Design the lever that releases a ladder's hinge lock. The user pulls its lower end away from the rail; its inner end lifts a spring-loaded block.

Datum: the lever's own pivot, a 6 mm rivet between two steel cheeks 16.6 mm apart. A 6 mm nylon spacer fills in on each side of the lever. With the climbing side on the left and the rail running down, the block's 7.3 mm square window is centred 19.9 mm right and 9.8 mm down. It moves 9 mm down and to the left, 33 degrees from the rail's direction, against a spring that reaches 53 N.

The lever leaves through a 5 mm wide opening on the left. There it carries a plastic cap that starts 27 mm left and 22 mm down and leans 6 degrees away from the rail. The cap must not come off. Fingers pull 42 mm below its start, with up to 50 N. No rattle at rest, please. Outdoors; 60,000 a year.

Everything happens in one plane, so the lever is a flat blank: 4 mm S355, stamped, tumbled and zinc-plated. Between the two spacers it has 0.6 mm of side play, and it passes the 5 mm opening.

One arm ends in a round finger, 7 mm across, that nearly fills the block's window. Being round, it can turn there as the lever swings through about 24 degrees. With so little play, the block's spring also holds the lever at rest, so it needs no spring of its own.

The other arm bends down into a tongue 6 mm wide and 20 mm long for the cap. A shallow round notch in its edge, 1 mm deep, gives the cap's plastic something to lock into.

The tongue's root is the weak place: 50 N × 42 mm / 24 mm³ = 88 MPa, a quarter of the steel's yield. Round the 6.3 mm pivot hole the lever widens to a 15 mm boss, which the spacers bear on.

CAD program (FreeCAD, mm):

```python
"""Trigger. Pulled away from the rail, its finger lifts the block out of the notch. The finger fills the window, so the lock spring holds the trigger at rest.

The origin is the pivot of the ladder's hinge, 44.1 mm right of the lever's own pivot and 27.6 mm above it, halfway through the lever's thickness; x points right and y up the rail.
"""

from math import acos, atan2, cos, degrees, hypot, radians, sin

import FreeCAD as App
import Part
from FreeCAD import Vector

RUN = 0.3
HEAD_R = 40
TRIGGER_D = 6
LOCK_ANGLE = 33
NOTCH_R = HEAD_R - 7
FINGER_R = 3.5
FINGER_X = 11.5
TRIGGER_T = 4
TRIGGER_R = 52
TRIGGER_ANGLE = 58
TONGUE_W = 6
TONGUE_L = 20
STAKE_AT, STAKE_R, STAKE_IN = 14, 2.5, 1  # the cap is heat-staked into a notch of the tongue
TONGUE = (-71.5, -50)
TONGUE_TILT = 6


def polar(r, angle):
    return Vector(-r * sin(radians(angle)), -r * cos(radians(angle)), 0)


TRIGGER_AT = polar(TRIGGER_R, TRIGGER_ANGLE)
FINGER_AT = polar(NOTCH_R + FINGER_X, LOCK_ANGLE)
TONGUE_PLACE = App.Placement(Vector(*TONGUE, 0), App.Rotation(Vector(0, 0, 1), -TONGUE_TILT))
BOTTOM = Vector(0, 0, -TRIGGER_T / 2)


def arm(start, r1, tip, r2):
    """Two round ends joined by their outer tangents."""
    dx, dy = tip.x - start.x, tip.y - start.y
    along = degrees(atan2(dy, dx))
    spread = degrees(acos((r1 - r2) / hypot(dx, dy)))

    def rim(center, r, angle):
        return center + BOTTOM + Vector(r * cos(radians(angle)), r * sin(radians(angle)), 0)

    a, b = rim(start, r1, along + spread), rim(start, r1, along - spread)
    c, d = rim(tip, r2, along - spread), rim(tip, r2, along + spread)
    outline = Part.Wire([
        Part.Arc(a, rim(start, r1, along + 180), b).toShape(),
        Part.LineSegment(b, c).toShape(),
        Part.Arc(c, rim(tip, r2, along), d).toShape(),
        Part.LineSegment(d, a).toShape(),
    ])
    return Part.Face(outline).extrude(Vector(0, 0, TRIGGER_T))


elbow = TONGUE_PLACE.multVec(Vector(1, 5, 0))

finger = Part.makeCylinder(FINGER_R, TRIGGER_T, FINGER_AT + BOTTOM)

tongue = Part.makeBox(
    TONGUE_W, TONGUE_L + 5, TRIGGER_T, Vector(-TONGUE_W / 2, -TONGUE_L, -TRIGGER_T / 2)
)
upright = [e for e in tongue.Edges if abs(e.Vertexes[0].Z - e.Vertexes[1].Z) > 1]
tongue = tongue.makeFillet(1, upright)
tongue.Placement = TONGUE_PLACE

stake = Part.makeCylinder(
    STAKE_R, 2 * TRIGGER_T, Vector(TONGUE_W / 2 + STAKE_R - STAKE_IN, -STAKE_AT, -TRIGGER_T)
)
stake.Placement = TONGUE_PLACE

hub = Part.makeCylinder(7.5, TRIGGER_T, TRIGGER_AT + BOTTOM)
bore = Part.makeCylinder((TRIGGER_D + RUN) / 2, TRIGGER_T, TRIGGER_AT + BOTTOM)

trigger = (
    arm(TRIGGER_AT, 5, FINGER_AT, 2.2)
    .fuse(arm(TRIGGER_AT, 5, elbow, 4))
    .fuse(finger)
    .fuse(tongue)
    .cut(stake)
    .fuse(hub)
    .cut(bore)
    .removeSplitter()
)

result = trigger
Part.show(result)
```
